A technician draws a network card out of a server by this grip with up to 50 N, and pushes it home with up to 70 N. It mounts on the front of a 1 mm steel plate that has a 2.4 mm hole for a 2 x 6 mm thread-forming screw from behind, and a 1.7 mm hole 3.3 mm above and below it. Beside it stands a row of network sockets, so it has 6.5 mm of width, and it may stand out up to 18 mm.

Two fingers must hold something narrow, so the grip is a flat blade: 4 mm thick, 9.6 mm high and 16 mm long. Its end flares to 6 x 11.6 mm, and a hollow 1.1 mm deep in each face gives the fingertips a second hold.

PC-ABS is tough, and injection moulding gives the shape in one shot. The mould parts along the middle of the blade, and a side core forms the screw's hole.

The pilot is 1.6 mm wide and 6 mm deep. Past the plate, 5 mm of screw bites, so 50 N shears about π x 2 x 5 = 31 mm² of plastic at 1.6 MPa. The hollows start beyond the pilot and leave 23 mm² of section, at 2.2 MPa. Pushing loads the tab's flat foot and not the screw. Two 1.5 mm pegs, 1 mm long, stop it from turning.

The part in CadQuery (millimetres):

```python
"""Pull tab. Stands along z on the steel plate, whose front is z = 0; x points up."""

import cadquery as cq

SHEET = 1
TAB_L, TAB_T, TAB_H = 16, 4, 9.6
GRIP_L, GRIP_FLARE, GRIP_T, GRIP_H = 1.4, 1.6, 6, 11.6
PEG_D, PEG_Z, PILOT_D, PILOT_L = 1.5, 3.3, 1.6, 6

neck = TAB_L - GRIP_L - GRIP_FLARE
neck_profile = cq.Sketch().rect(TAB_H, TAB_T).vertices().fillet(0.5)
grip_profile = cq.Sketch().rect(GRIP_H, GRIP_T).vertices().fillet(0.5)

tab = cq.Workplane("XY").placeSketch(neck_profile).extrude(neck)
flare = (
    cq.Workplane("XY", origin=(0, 0, neck))
    .placeSketch(neck_profile, grip_profile.moved(cq.Location((0, 0, GRIP_FLARE))))
    .loft()
)
grip = (
    cq.Workplane("XY", origin=(0, 0, neck + GRIP_FLARE))
    .placeSketch(grip_profile)
    .extrude(GRIP_L)
)
tab = tab.union(flare).union(grip).faces(">Z").edges().fillet(0.4)

# finger hollows
hollow = (
    cq.Workplane("XZ", origin=(0, TAB_T / 2, (PILOT_L + 1 + neck) / 2))
    .placeSketch(
        cq.Sketch().rect(TAB_H - 2.6, neck - PILOT_L - 1.4).vertices().fillet(1)
    )
    .extrude(1.1, taper=5)
)
tab = tab.cut(hollow).cut(hollow.mirror("XZ"))

pegs = (
    cq.Workplane("XY")
    .pushPoints([(-PEG_Z, 0), (PEG_Z, 0)])
    .circle(PEG_D / 2)
    .extrude(-SHEET)
)
pilot = cq.Workplane("XY").circle(PILOT_D / 2).extrude(PILOT_L)

result = tab.union(pegs).cut(pilot)
```
